- A cantilever beam that carries a pen plotter's writing head across the paper.
- Datum: the belt motor's shaft at the fixed end, x along the arm; heights from the arm's centre line.
- The motor is 42.3 mm square and its face hangs 7 mm above the centre line.
- The arm rests on a plate that ends at x = 94, held from below by M5 screws at x = 29 and 83.
- The head's wheels, 15.2 mm with 90° V rims and a 6 mm crown, run above and below it, axes 15.9 mm from the centre line. The head's middle travels from x = 122 to 339.5.
- A belt 6 mm wide runs along both sides, its pitch line 6.4 mm from the centre line, round an idler at x = 396 with 18 mm flanges. The idler hangs from a plate on the arm's top, held by an M5 screw at x = 374.5.
- Load: 5.4 N from the head. Sag under it below 0.1 mm.
- 1,500 a year.

Sag decides the section. The head's 5.4 N acts up to 246 mm past the support. A 20 x 20 V-slot extrusion has a second moment of about 6,900 mm⁴, which gives 5.4 x 246³ / (3 x 69,000 x 6,900) = 0.06 mm.

Its four slots each have a job. The upper and lower ones guide the wheels, and the side ones hide the belt, with 1.3 mm between its teeth and the slot floor. The lower slot also takes nuts for the two mounting screws, and the upper one a nut for the idler's plate, so the arm needs no drilling and can be shifted before it is tightened.

The length comes from what stands at each end. The arm's top is higher than the motor's face, so it starts at x = 22, just under 1 mm from the motor's side. It ends at 386, 1 mm short of the idler's flanges. That makes 364 mm, sawn and black anodised in 6063-T6.

The model, in CadQuery:

```python
"""Arm. x starts at its fixed end, 22 mm from the motor's shaft."""

import cadquery as cq

CELL, PROFILE_R, CORE_D = 20, 1.5, 4.2
SLOT_W, SLOT_VEE, SLOT_LIP, SLOT_ROOM, SLOT_WALL, SLOT_DEEP = 6.2, 1.5, 1.8, 11, 3.4, 5.9
SLOT_FLOOR = SLOT_ROOM - 2 * (SLOT_DEEP - SLOT_WALL)
ARM_L = 364

face, mouth, room, floor = CELL / 2, SLOT_W / 2, SLOT_ROOM / 2, SLOT_FLOOR / 2
side = [(face + 1, mouth + SLOT_VEE), (face, mouth + SLOT_VEE), (face - SLOT_VEE, mouth), (face - SLOT_LIP, mouth),
        (face - SLOT_LIP, room), (face - SLOT_WALL, room), (face - SLOT_DEEP, floor)]

slot = cq.Workplane("YZ").polyline(side + [(u, -v) for u, v in side[::-1]]).close().extrude(ARM_L)

arm = (
    cq.Workplane("YZ")
    .rect(CELL, CELL)
    .extrude(ARM_L)
    .edges("|X")
    .fillet(PROFILE_R)
    .faces(">X")
    .workplane(origin=(ARM_L, 0, 0))
    .hole(CORE_D)
)
for a in (0, 90, 180, 270):
    arm = arm.cut(slot.rotate((0, 0, 0), (1, 0, 0), a))

result = arm
```
